Mine electricians set the voltage of this transformer by moving a link on a board of nine terminals, through a hatch in the roof. Please design the terminal: nine per unit, 2,700 a year.

Heights are from the floor of a groove in the insulating board. The groove is 20.2 mm wide and 4 mm deep. Below it are 8 mm of board with a 10.5 mm hole. Rows are 40 mm apart, and terminals in a row 50 mm.

On top comes a copper link 3 mm thick with 11 mm holes, then a conical washer and an M10 nut, 10 mm together. Under the board, washers, nuts and a cable lug for M10 take 21.1 mm.

The upper nut is undone with one spanner, as nobody can reach underneath. The joint must not press through the board, which shrinks and creeps with heat. Current is 32 A. To keep 60 mm from the earthed roof, nothing may stand higher than 27 mm.

The terminal has to hold itself against the spanner, so I give it a square collar that fits the groove. The collar is 20 mm across with 0.2 mm of play, and can't turn.

It is 7 mm thick: 4 mm sits in the groove and 3 mm stands proud. The link therefore lies on the collar, clear of the board, and the nut clamps metal on metal. Creep in the laminate can't loosen that joint.

Square brass bar already has the collar's shape. Only the two ends are turned and threaded M10. Brass cuts cleanly and conducts well enough: the thinnest section is the 7.7 mm relief above the collar, with 32 / 46.6 = 0.7 A/mm².

The upper end is 17 mm long and shows 4 mm of thread above the nut. Its tip is at 24 mm, inside the limit of 27. The lower end reaches 32 mm down, 2.9 mm past its last nut.

The model, in FreeCAD:

```python
"""Tap stud. z = 0 lies on the floor of the board's groove, which keeps the collar from turning. The link is clamped on the collar, metal to metal."""

import FreeCAD as App
import Part
from FreeCAD import Vector

TAP_M, TAP_STUD_BELOW, TAP_STUD_ABOVE, TAP_RELIEF_D, TAP_RELIEF_W = 10, 32, 17, 7.7, 3
TAP_COLLAR = 20
TAP_COLLAR_T = 7


def ring(outside, bore, height):
    return Part.makeCylinder(outside / 2, height).cut(Part.makeCylinder(bore / 2, height))


rod = Part.makeCylinder(TAP_M / 2, TAP_STUD_BELOW + TAP_COLLAR_T + TAP_STUD_ABOVE, Vector(0, 0, -TAP_STUD_BELOW))  # M10 at both ends
rod = rod.makeChamfer((TAP_M - TAP_RELIEF_D) / 2, [e for e in rod.Edges if isinstance(e.Curve, Part.Circle)])
rod = rod.cut(ring(TAP_COLLAR, TAP_RELIEF_D, TAP_RELIEF_W).translated(Vector(0, 0, TAP_COLLAR_T)))  # thread relief
collar = Part.makeBox(TAP_COLLAR, TAP_COLLAR, TAP_COLLAR_T, Vector(-TAP_COLLAR / 2, -TAP_COLLAR / 2, 0))

result = rod.fuse(collar).removeSplitter()
Part.show(result)
```
